Job: the floor plate of a small foot at the front and rear of a robot's pedestal. It presses on concrete when the arm reaches out over it.

Take the outer face of the pedestal's cross rail as datum, with the floor as zero height.
- A 12 mm upright plate, 300 mm wide, stands on your plate from 0 to 12 mm out.
- Two 12 mm webs run outward from it, with their middles 138 mm to each side of the centre line and their ends 177 mm out.
- The foot may reach 300 mm out.

The worst push is 25 kN, spread over the plate. Some floors will need two M16 anchors here, so leave room for washer and socket. Yearly need: 400.

I choose a flat S235 plate, 190 × 300 mm, cut by laser with its holes. It runs 13 mm past the webs' ends, which leaves room for the welds.

On the concrete it presses with 25,000 / (190 × 300) = 0.44 MPa. Between the webs it spans 264 mm, so a 1 mm strip bends with 0.44 × 264² / 8 = 3,800 N mm. At 15 mm thick that is 102 MPa. At 10 mm it would be 230 MPa, right at this steel's yield.

The two 18 mm anchor holes lie 75 mm to each side of the centre line and 47.5 mm off the plate's middle. Whichever way round the plate is welded, they stay at least 35 mm from the upright plate and 57 mm from the webs, enough for an M16 washer and socket. The corners are rounded 5 mm.

CAD program (FreeCAD, mm):

```python
"""Outrigger sole. The origin is the middle of its underside: on the floor, 95 mm out from the rail's outer face. x runs square to the rail, y along it."""

import FreeCAD as App
import Part
from FreeCAD import Vector

SOLE_T = 15
FOOT_W = 300
FOOT_REACH = 190
ANCHOR_HOLE = 18

blank = Part.makeBox(FOOT_REACH, FOOT_W, SOLE_T, Vector(-FOOT_REACH / 2, -FOOT_W / 2, 0))
corners = [e for e in blank.Edges if e.BoundBox.ZLength > SOLE_T / 2]
blank = blank.makeFillet(5, corners)

holes = [
    Part.makeCylinder(ANCHOR_HOLE / 2, SOLE_T + 2, Vector(FOOT_REACH / 4, y, -1))
    for y in (-FOOT_W / 4, FOOT_W / 4)
]

result = blank.cut(holes)
Part.show(result)
```
